To hold wood, acrylic or circuit board up to 20 mm thick on an engraver's slotted table, the user gets four loose clamps, 12,000 a year. Each is pulled down by an M6 T-bolt, which stands 35.8 mm above the table in slots 45 mm apart, with a wing nut 7.8 mm tall. An M6 x 25 screw, its 4 mm head downwards, props up the rear end to match the work. Hand-tightening to 1 N m pulls with about 830 N, which must not bend the clamp for good, and it should resist rust in a workshop drawer.

The clamp is a short beam: the work holds up its nose, the screw its heel, and the bolt pulls between them. I make it 60 x 20 mm, with the heel screw 50 mm from the nose. A 28 x 6.6 mm slot lets the bolt shift 22 mm, to suit where the work lies between table slots.

The worst case is the bolt at mid-span: 830 x 50 / 4 = 10,400 N mm on the 13.4 mm of metal beside the slot. At 4 mm thick that is 290 MPa, so I choose S355 steel. At 3 mm it would be 516 MPa and bend. The margin is modest: yield begins at about 1.2 N m.

The blank is pierced and cut from strip, with 3 mm corner radii, then tapped M6 for the heel screw, tumbled and zinc plated. The plate leaves room for work up to 24 mm.

The part in CadQuery (millimetres):

```python
"""Work clamp. The nose points to -x; the T-bolt passes through the slot, and the heel stands on its screw."""

import cadquery as cq

CLAMP = (60, 20, 4)
CLAMP_R = 3
CLAMP_SLOT = (28, 6.6)
CLAMP_HEEL = 20

clamp = (
    cq.Workplane("XY")
    .box(*CLAMP, centered=(True, True, False))
    .edges("|Z")
    .fillet(CLAMP_R)
    .faces(">Z")
    .workplane(origin=(0, 0, 0))
    .pushPoints([(CLAMP_SLOT[0] / 2 - CLAMP_HEEL, 0)])
    .slot2D(*CLAMP_SLOT)
    .cutThruAll()
    .pushPoints([(CLAMP_HEEL, 0)])
    .hole(6)  # M6
)

result = clamp
```
